Please design the spring that presses a carbon tip on the commutator of a small 12 V motor and brings it current, up to 0.43 A. Origin: the shaft's axis, at the carbon's mid-height.

The terminal is a flat blade with its inner face at x = 9.2 mm. It covers y from -2.6 to 1.4 mm and is 3.6 mm high. The commutator is 4.4 mm across. The carbon, 1.6 wide, 1.8 high and 2 long, bears on it from the -y side at x = 0. Its back is at y = -4.2 mm, with a 1.26 mm square shank standing 0.6 mm out of it.

Force should be 0.08 to 0.1 N when new and at least 0.04 N after 1.4 mm of wear. During assembly the carbon is lifted 0.7 mm off the track. We need 600,000 a year.

A bent leaf is spring, conductor and carbon holder in one. Phosphor bronze springs well and solders to the terminal. The strip is 0.08 mm thick and 2.4 mm wide, blanked and bent in a progressive die.

The foot lies on the blade and the leaf runs 9.2 mm from the bend to the carbon. It is drawn as fitted, at a right angle; in its free state the bend is closed 19 degrees further, about 3.05 mm at the carbon. The stiffness EI is 110,000 x 2.4 x 0.08³ / 12 = 11.3 N mm². With 1.6 mm of foot free beyond the blade, the force is 3.05 x 11.3 / (9.2³/3 + 1.6 x 9.2²) = 0.09 N. After 1.4 mm of wear it is still about 0.05 N.

Stress at the bend is 0.09 x 9.2 / 0.00256 = 320 MPa. Lifting the carbon 0.7 mm raises that to 320 x 3.75 / 3.05 = 390 MPa. Soft strip would take a set, so the strip must be spring-hard, with a proof stress of at least 500 MPa. The lift still needs a trial.

A 1.2 mm square window bites on the shank by 0.06 mm.

The part in FreeCAD (millimetres):

```python
"""Brush arm. A bronze leaf: its foot lies on the terminal, its window takes the carbon."""

import math

import FreeCAD as App
import Part
from FreeCAD import Vector

TERMINAL_R = 9.4
COMMUTATOR_D = 4.4
CARBON_LENGTH = 2
CARBON_SHANK = 1.2
LEAF_T, LEAF_W, LEAF_BEND_R, LEAF_OVERHANG, LEAF_FOOT = 0.08, 2.4, 0.3, 1.6, 1.4
LEAF_OFFSET = COMMUTATOR_D / 2 + CARBON_LENGTH
TERMINAL_T = 0.4
LEAF_FOOT_X = TERMINAL_R - TERMINAL_T / 2

x, y = LEAF_FOOT_X, -LEAF_OFFSET
z = -LEAF_W / 2

# Both bend radii share one centre
bend = Vector(x - LEAF_T - LEAF_BEND_R, y + LEAF_BEND_R, z)
diagonal = Vector(math.sqrt(0.5), -math.sqrt(0.5), 0)
outer_r = LEAF_BEND_R + LEAF_T

outer_start = bend + Vector(0, -outer_r, 0)
outer_end = bend + Vector(outer_r, 0, 0)
inner_start = bend + Vector(LEAF_BEND_R, 0, 0)
inner_end = bend + Vector(0, -LEAF_BEND_R, 0)
tip_outer = Vector(-LEAF_OVERHANG, y - LEAF_T, z)
tip_inner = Vector(-LEAF_OVERHANG, y, z)
foot_outer = Vector(x, LEAF_FOOT, z)
foot_inner = Vector(x - LEAF_T, LEAF_FOOT, z)

section = Part.Wire([
    Part.LineSegment(tip_outer, outer_start).toShape(),
    Part.Arc(outer_start, bend + diagonal * outer_r, outer_end).toShape(),
    Part.LineSegment(outer_end, foot_outer).toShape(),
    Part.LineSegment(foot_outer, foot_inner).toShape(),
    Part.LineSegment(foot_inner, inner_start).toShape(),
    Part.Arc(inner_start, bend + diagonal * LEAF_BEND_R, inner_end).toShape(),
    Part.LineSegment(inner_end, tip_inner).toShape(),
    Part.LineSegment(tip_inner, tip_outer).toShape(),
])
arm = Part.Face(section).extrude(Vector(0, 0, LEAF_W))

window = Part.makeBox(CARBON_SHANK, 2 * LEAF_OFFSET, CARBON_SHANK,
                      Vector(-CARBON_SHANK / 2, -2 * LEAF_OFFSET, -CARBON_SHANK / 2))
window = window.makeFillet(0.2, [e for e in window.Edges if e.Length > 2 * CARBON_SHANK])
arm = arm.cut(window)

result = arm
Part.show(result)
```
